The throat is the short vertical passage in which a water turbine's propeller runner turns. It also joins the turbine case to its outlet flange.

All heights are above the floor, on the shaft axis.

- Above: the case's lower ring, underside at 268.2 mm, bore 251 mm.
- Below: the outlet flange, with a recess 273.25 mm wide whose floor is at 110 mm, and a 251 mm bore.
- Runner: 250 mm across, between 164 and 240 mm, at up to 3,750 r/min. Water that slips past the blade tips is lost power, so the gap should be about 0.5 mm.
- The runner hangs from a cover centred in a machined seat at 375 mm. Play in the cover and bearing housing can shift it 0.09 mm.
- Proof test at 1.5 bar with the outlet blanked: 7.4 kN downward pull.
- Constant river water.
- Quantity: 100 a year.

Half a millimetre round a 250 mm runner means a 251 mm bore, and it has to be true to the seat that the runner hangs from. I therefore weld the throat into the case first and bore it afterwards, in line with that seat. With 0.09 mm of shift from the fits, 0.41 mm of gap is left.

The throat is painted like the rest of the case, and in constant river water its bore needs the paint too: bare steel would lose about 0.1 mm a year to rust, and the gap would double in some five years. I therefore have it painted after boring, with 0.1 mm of epoxy in the bore. That leaves 0.31 mm of gap at the tightest point.

The blank is sawn from 10 inch steel pipe, 273.05 mm outside. Pipe can be 1% over or under that, or 2.7 mm, so where it is over, its lowest 8 mm is turned to 273.05 mm, which drops into the flange's recess with 0.1 mm all round. Where it is under, it is centred in the recess and the weld closes the wider gap.

I take the 15.1 mm wall. Its bore starts at 242.9 mm, so there is 4.1 mm a side to cut away after welding. Pipe may also be 12.5% thin: that leaves 2.2 mm a side, or 0.8 mm if the outside is 1% over as well. A 12.7 mm wall could be down to 11.1 mm, with only 0.1 mm to cut. Pipe with a 9.3 mm wall would start at 254.5 mm, already too wide.

The finished wall is 11 mm. Pressure hardly loads it: 0.15 × 125.5 / 11 = 1.7 MPa round the wall, and 7.4 kN over 9,075 mm² is 0.8 MPa along it. The length is 158.2 mm, from recess floor to ring.

The part in FreeCAD (millimetres):

```python
"""Throat, as bored. Z = 0 is its lower end, 110 mm above the floor."""

import FreeCAD as App
import Part
from FreeCAD import Vector

PLATE_19 = 19.05
PLATE_32 = 31.75
RING_TOP = 376
VANE_HEIGHT = 57
VANE_TOP = RING_TOP - PLATE_32
VANE_Z = VANE_TOP - VANE_HEIGHT
RING_BOTTOM = VANE_Z - PLATE_19
THROAT_D = 251
THROAT_PIPE_D = 273.05
OUTLET_Z = 100
OUTLET_T = 18
OUTLET_RECESS = 8
THROAT_Z = OUTLET_Z + OUTLET_T - OUTLET_RECESS

height = RING_BOTTOM - THROAT_Z
pipe = Part.makeCylinder(THROAT_PIPE_D / 2, height)
bore = Part.makeCylinder(THROAT_D / 2, height + 2, Vector(0, 0, -1))
throat = pipe.cut(bore)

result = throat
Part.show(result)
```
